An oil-filled worm gear case is bolted to one leg of a winch frame, and this cover between them must seal the case and line the two up; 60 a year, in a dusty shop. On the shaft's axis, from the joint face, in mm: the case's opening is a 78 bore joined to a slot 50 wide that rises to 78.5, with 10 radius corners. The frame leg, 4.5 thick with a 38.1 bore, lies 6 outward. Four 5/16 bolts pass at ±33.5 both ways. The 19.05 shaft turns in a lip seal of 28.6 x 4.8, and its worm wheel, with a hub 34 across, ends 2.2 inside and needs an end stop with 0.2 of play. A 2 thick O-ring seals the joint, and the case's outline is 46 in radius with a head 60 wide up to 84 and a lug of 9.5 radius round each bolt.

Both jobs, sealing and lining up, fall on one thin piece with a spigot on each face. I cut it from mild steel S235 plate, following the case's outline, and mill both faces. The outside is powder coated with the fits masked.

The inner spigot is 77.95 mm across and 2 mm high. It centres the cover in the case, and its face stops the wheel's hub with 0.2 mm of play. The outer one, 38.05 mm across and 3.5 mm high, enters the frame's bore. Both have 0.5 mm chamfers.

The O-ring lies in a groove 1.5 mm deep, so it is squeezed by 0.5 mm while the faces meet metal to metal. The groove passes inside the bolt holes with about 0.8 mm of metal between, which keeps them out of the oil. The seal's bore opens outward, with a 0.7 mm lead-in.

CAD program (FreeCAD, mm):

```python
"""Case cover."""

from math import radians, tan

import FreeCAD as App
import Part
from FreeCAD import Vector

IN = 25.4
SIDES = (-1, 1)
UNC_5_16_FREE = 8.5
LEAD_IN_ANGLE = 60
PLAY = 0.05
REGISTER_D = 1.5 * IN
REGISTER_H = 3.5
SPIGOT_H = 2
SPIGOT_LEAD = 0.5
SHAFT_D = 0.75 * IN
CASE_R = 46
CASE_HEAD = 60
CASE_TOP = 84
CASE_BOLT = 33.5
LUG_R = 9.5
CAST_R = 3
COVER_T = 6
GROOVE_W = 2.5
GROOVE_H = 1.5
GROOVE_OUT = 2
ROOM_R = 39
ROOM_TOP = 78.5
ROOM_CORNER = 10
PAD_Y = 25
DRUM_SEAL = (1.125 * IN, 4.8)
SEAL_LEAD = 0.7

CASE_BOLTS = [(s * CASE_BOLT, t * CASE_BOLT) for s in SIDES for t in SIDES]


def upright_edges(shape):
    """The straight edges of a plate that run along Z."""
    return [
        e
        for e in shape.Edges
        if isinstance(e.Curve, (Part.Line, Part.LineSegment))
        and abs(e.tangentAt(e.FirstParameter).z) > 0.999
    ]


def case_plate(height):
    """The outline of the case, with its lugs and cast corners."""
    head = Part.makeBox(CASE_HEAD, CASE_TOP, height, Vector(-CASE_HEAD / 2, 0, 0))
    lugs = [Part.makeCylinder(LUG_R, height, Vector(x, y, 0)) for x, y in CASE_BOLTS]
    plate = Part.makeCylinder(CASE_R, height).multiFuse([head] + lugs).removeSplitter()
    # the inner corners beside the lugs, then the two corners of the head
    inner = [
        e
        for e in upright_edges(plate)
        if 1 < abs(e.CenterOfMass.y) < CASE_TOP - 1
        and abs(e.CenterOfMass.x) < CASE_BOLT + LUG_R - 1
    ]
    plate = plate.makeFillet(CAST_R, inner)
    corners = [e for e in upright_edges(plate) if e.CenterOfMass.y > CASE_TOP - 0.01]
    return plate.makeFillet(CAST_R / 2, corners)


def room_plate(height, grow):
    """The outline of the room in the case, grown evenly all round."""
    top = ROOM_TOP + grow
    head = Part.makeBox(2 * (PAD_Y + grow), top, height, Vector(-PAD_Y - grow, 0, 0))
    plate = Part.makeCylinder(ROOM_R + grow, height).fuse(head).removeSplitter()
    inner = [e for e in upright_edges(plate) if 1 < e.CenterOfMass.y < ROOM_TOP - 1]
    plate = plate.makeFillet(ROOM_CORNER - grow, inner)
    corners = [e for e in upright_edges(plate) if e.CenterOfMass.y > top - 0.01]
    return plate.makeFillet(ROOM_CORNER + grow, corners)


groove = room_plate(GROOVE_H, GROOVE_OUT + GROOVE_W / 2).cut(
    room_plate(GROOVE_H, GROOVE_OUT - GROOVE_W / 2)
)

spigot = Part.makeCylinder(ROOM_R - PLAY / 2, SPIGOT_H, Vector(0, 0, -SPIGOT_H))
spigot = spigot.makeChamfer(
    SPIGOT_LEAD, [e for e in spigot.Edges if e.CenterOfMass.z < -SPIGOT_H + 0.01]
)

register_top = COVER_T + REGISTER_H
register = Part.makeCylinder((REGISTER_D - PLAY) / 2, register_top)
register = register.makeChamfer(
    SPIGOT_LEAD, [e for e in register.Edges if e.CenterOfMass.z > register_top - 0.01]
)

seal_r = DRUM_SEAL[0] / 2
seal_depth = DRUM_SEAL[1] + SEAL_LEAD
seal_lead = Part.makeCone(
    seal_r,
    seal_r + SEAL_LEAD * tan(radians(LEAD_IN_ANGLE / 2)),
    SEAL_LEAD,
    Vector(0, 0, register_top - SEAL_LEAD),
)
seal_bore = Part.makeCylinder(seal_r, seal_depth, Vector(0, 0, register_top - seal_depth))
shaft_hole = Part.makeCylinder(
    (SHAFT_D + 2) / 2, SPIGOT_H + register_top, Vector(0, 0, -SPIGOT_H)
)

cover = case_plate(COVER_T)
for x, y in CASE_BOLTS:
    cover = cover.cut(Part.makeCylinder(UNC_5_16_FREE / 2, COVER_T, Vector(x, y, 0)))
cover = cover.cut(groove).fuse(spigot).fuse(register)
cover = cover.cut(shaft_hole).cut(seal_bore).cut(seal_lead)

result = cover.removeSplitter()
Part.show(result)
```
